- Two per regulator, 40,000 a year, one for each end of a charging coil. Both are the same part.
- Datum: the ceramic plate's face and the centre of a slot in the board above it; x runs along the part.
- Soldered on top: two chips, each 6.6 along x and 7.1 across. Their centres are at x = 6.4 and 17.2 on one side of the circuit, 4.4 and 15.2 on the other.
- Also two diode legs, 0.8 wide, at y = ±2.3, with feet from x = 21.1 to 22.5.
- Neighbours, to be cleared by 0.4: a conductor at x = 24.3, another 4.1 from the centre line.
- Board: 4.7 to 6.3 above the plate; slot 1.0 (x) x 3.9 (y).
- 12 A rms, continuous; buried in resin.

The chip positions differ between the two sides, so the pad is a plain strip without features, and one part serves both. It runs from the bend to x = 22.9, which covers the diode feet with 0.4 mm to spare and keeps 1.4 mm to the conductor beyond. At 7 mm wide it carries nearly the whole of each chip and clears the side neighbour by 0.6 mm.

A 3.2 mm tang, 7.7 mm high, rises through the slot and stands 1.4 mm proud for soldering.

The material is tinned copper, 0.61 mm thick. Strip and tang together have about 0.16 mΩ, so 12 A heats them by only 12² x 0.00016 = 0.02 W. The chips' own heat is what matters, and the wide strip spreads it into the ceramic.

Stamping in a progressive die gives outline and bend in one pass.

The model, in build123d:

```python
"""Coil strap."""

from functools import cache
from build123d import *

STRAP_T = 0.61
STRAP_R = 0.5
STRAP_W = 7
TANG_H = 7.7
TANG_W = 3.2
COIL_STRAP = (22.9, STRAP_W, TANG_W)


@cache
def strap(reach, width, tang_w):
    """A flat conductor along x, with a tang bent up at the origin."""
    bend = STRAP_R + STRAP_T / 2
    with BuildPart() as conductor:
        with BuildSketch(Plane.XZ) as knee:
            with Locations((-STRAP_T / 2, 0)):
                Rectangle(STRAP_T, TANG_H, align=Align.MIN)
                Rectangle(reach, STRAP_T, align=Align.MIN)
            fillet(knee.vertices().sort_by_distance((0, STRAP_T))[0], STRAP_R)
            fillet(knee.vertices().sort_by_distance((0, 0))[0], STRAP_R + STRAP_T)
        extrude(amount=tang_w / 2, both=True)
        fillet(conductor.edges().filter_by(Axis.X).group_by(Axis.Z)[-1], STRAP_R)
        with BuildSketch():
            with Locations(((reach + bend) / 2, 0)):
                RectangleRounded(reach - bend, width, STRAP_R)
        extrude(amount=STRAP_T)
    return conductor.part


result = strap(*COIL_STRAP)
```
